Job: link the two steering arms of a small robot car to the servo's lever, so that all three swing together by ±45°. The piece moves without turning. Datum: midway between the arms' joints, x across the car.

Neighbours
- At x = ±44, ball joints with necks 4.4 mm across stand on the upper face. M2.5 bolts go through, with nuts 5 mm across flats below.
- At x = −5.5, a 2.5 mm drive pin turns in the piece. Its journal leaves 2.4 mm for this piece's thickness and the end float.
- At full lock the axle beam's edge comes to 12.5 mm from the line of joints.

Load
- Up to 3.5 N from the drive pin, square to the lever.

About 3,000 a year are needed, for dry classrooms.

Three holes in line call for a plain strip, laser-cut from acrylic. With a thickness of 2 mm, the pin's journal keeps 0.4 mm of end float.

The ends are round about the ball bolts. A width of 10 mm gives each nut, 5.8 mm over its corners, a full seat, and leaves 3.65 mm of sheet round the 2.7 mm holes. At full lock the strip's edge is still 7.5 mm from the beam.

The drive pin turns, so its hole has 0.2 mm of play, also 2.7 mm. It sits at −5.5, where the servo's output is, so the lever stays parallel to both arms.

At 45° part of the pin's force, 3.5 sin 45° = 2.5 N, bends the strip edgewise between the joints. That is about 53 N mm at the pin's hole, or under 2 MPa.

CAD program (CadQuery, mm):

```python
"""Tie bar."""

import cadquery as cq

KINGPIN_X = 44
OUTPUT_X = -5.5
SHEET = 2
M25_CLEAR = 2.7
PIVOT_PLAY = 0.2  # of the drive pin in its cut hole
BAR_W = 10
PIN_D = 2.5

result = (
    cq.Workplane("XY")
    .slot2D(2 * KINGPIN_X + BAR_W, BAR_W)
    .pushPoints([(-KINGPIN_X, 0), (KINGPIN_X, 0)])
    .circle(M25_CLEAR / 2)
    .pushPoints([(OUTPUT_X, 0)])
    .circle((PIN_D + PIVOT_PLAY) / 2)
    .extrude(SHEET)
)
```
